Design the closure for the upper end of a small hydraulic cylinder in a prosthetic knee; it must guide the rod, hold the oil in and keep dirt out. All depths count from the cylinder's end face. The cylinder is 30 mm across. There is an M26x1 thread 5.8 mm deep, and from 8.6 mm down a smooth 24 mm bore. The rod is 9.96 mm in diameter and strokes 31 mm. At its highest the piston comes to within 13.5 mm of the face, and at its lowest the rod's eye comes down to 4.7 mm above it. Straightening the knee can bring the oil under the closure to 230 bar, which puts 8.6 kN on it. It must come out for new seals. Demand is 1,500 a year.

Everything here is round and shares one axis, so the gland is turned from 6061-T6, with its seats cut true to one another, and hard-anodised against wear.

It reaches 12.5 mm into the cylinder, 1 mm short of the piston, and stands 3.5 mm out, 1.2 mm clear of the eye. Along the rod come first a 12 x 6 mm seat for a bought guide bush, where oil wets it, then an O-ring groove, and outermost a 14 x 3 mm seat for a wiper. Between them the bore is 10.1 mm, so aluminium never touches the chrome. But this leaves a gap of 0.07 mm behind the rod's O-ring, into which 230 bar would squeeze it, and a groove 2 mm wide would have no room for a back-up ring. So the groove is 3 mm wide, and takes a split PTFE back-up ring 1 mm thick on the wiper's side of the O-ring. This leaves a wall of 1.5 mm between the groove and the wiper's seat.

A second O-ring seals in the smooth 24 mm bore, below the thread, which therefore stays free of pressure. The thread is lightly loaded: 8.6 kN over about 205 mm² is 42 MPa, and 6061-T6 yields in shear at about 160. A 29 mm flange seats on the cylinder's face, and two 2.5 mm holes, 18 mm apart, take a pin spanner.

The model, in build123d:

```python
"""Gland. z runs outward along the rod, and the cylinder's end face is at z = 95 (BLOCK_TOP)."""

import math
from build123d import *

RUN = 0.04                          # play of running fits
LEAD_IN = 0.4
DRILL_POINT = 118
SPANNER_D = 2.5
BLOCK_TOP = 95
BORE_D = 24
BORE_TOP = 86.4
GLAND_THREAD, GLAND_PITCH, GLAND_THREAD_L = 26, 1, 5.8
ROD_D = 10
GLAND_END, GLAND_TOP, GLAND_D, GLAND_CROWN, GLAND_RIM = 82.5, 98.5, 29, 22, 0.8
GLAND_SEAL_Z, ROD_SEAL_Z, GLAND_SPANNER_R = BORE_TOP - 2, 92, 9
GUIDE_D, GUIDE_L, WIPER_D, WIPER_L = 12, 6, 14, 3
SEAL_GROOVES = {1: (0.8, 1.3), 1.5: (1.2, 2), 2: (1.65, 2.65)}      # O-ring cord: depth and width of its groove
BACKUP_T = 1                        # split PTFE ring that keeps the rod's O-ring out of the gap behind it
SIDES = (-1, 1)
UP = Vector(0, 0, 1)


def hole(at, along, d, depth, **more):
    """A drilled hole, `depth` at its full diameter. More words: tap, tap_depth, pitch, ream, countersink, point."""
    return {"at": tuple(Vector(at)), "along": tuple(Vector(along).normalized()), "d": d, "depth": depth, **more}


def point_of(d, angle=DRILL_POINT):
    return d / 2 / math.tan(math.radians(angle / 2))


def drill(holes):
    """Takes the holes out of the piece that is being built."""
    for h in holes:
        top = Plane(h["at"], z_dir=h["along"])
        cuts = [Solid.make_cylinder(h.get("ream", h["d"]) / 2, h["depth"] + 1, top.offset(-1)),
                Solid.make_cone(h["d"] / 2, 0, point_of(h["d"], h.get("point", DRILL_POINT)), top.offset(h["depth"]))]
        if "tap" in h:
            cuts.append(Solid.make_cylinder(h["tap"] / 2, h["tap_depth"] + 1, top.offset(-1)))
        if "countersink" in h:
            cuts.append(Solid.make_cone(h["countersink"] / 2 + 1, 0, h["countersink"] / 2 + 1, top.offset(-1)))
        for cut in cuts:
            add(cut, mode=Mode.SUBTRACT)


def turned(*points, mode=Mode.ADD):
    """Revolves a half section of (radius, z) about z."""
    with BuildSketch(Plane.XZ) as section:
        Polygon(*points, align=None)
    revolve(section.sketch, Axis.Z, mode=mode)


def ring(outer, inner, z0, z1, mode=Mode.ADD):
    turned((inner / 2, z0), (outer / 2, z0), (outer / 2, z1), (inner / 2, z1), mode=mode)


def seal_groove(d, cord, z, inside=False, backup=0):
    """The groove of an O-ring that seals on the diameter d, with room above it for a back-up ring this thick."""
    depth, width = SEAL_GROOVES[cord]
    ring(*((d + 2 * depth, d - 1) if inside else (d + 1, d - 2 * depth)), z - width / 2, z + width / 2 + backup, Mode.SUBTRACT)


def stud(d, pitch, z0, z1):
    """Half section of a male thread from its shoulder z0 to its tip z1, with relief and chamfer."""
    way, root = math.copysign(1, z1 - z0), d / 2 - 0.7 * pitch
    return [(root, z0), (root, z0 + way * 1.6 * pitch), (d / 2, z0 + way * 1.6 * pitch), (d / 2, z1 - way * 0.7 * pitch), (root, z1)]


GLAND_HOLES = [hole((side * GLAND_SPANNER_R, 0, GLAND_TOP), -UP, SPANNER_D, 2.5) for side in SIDES]


def gland_blank():
    r, bore = (BORE_D - RUN) / 2, ROD_D / 2 + 0.05
    with BuildPart() as gland:
        turned((GUIDE_D / 2, GLAND_END), (r - LEAD_IN, GLAND_END), (r, GLAND_END + LEAD_IN), (r, BLOCK_TOP - GLAND_THREAD_L),
               *stud(GLAND_THREAD, GLAND_PITCH, BLOCK_TOP, BLOCK_TOP - GLAND_THREAD_L)[::-1], (GLAND_D / 2, BLOCK_TOP),
               (GLAND_D / 2, BLOCK_TOP + GLAND_RIM), (GLAND_CROWN / 2, GLAND_TOP), (WIPER_D / 2, GLAND_TOP), (WIPER_D / 2, GLAND_TOP - WIPER_L),
               (bore, GLAND_TOP - WIPER_L), (bore, GLAND_END + GUIDE_L), (GUIDE_D / 2, GLAND_END + GUIDE_L))
        seal_groove(BORE_D, 1.5, GLAND_SEAL_Z)
        seal_groove(ROD_D, 1.5, ROD_SEAL_Z, inside=True, backup=BACKUP_T)
    return gland.part


with BuildPart() as gland:
    add(gland_blank())
    drill(GLAND_HOLES)

result = gland.part
```
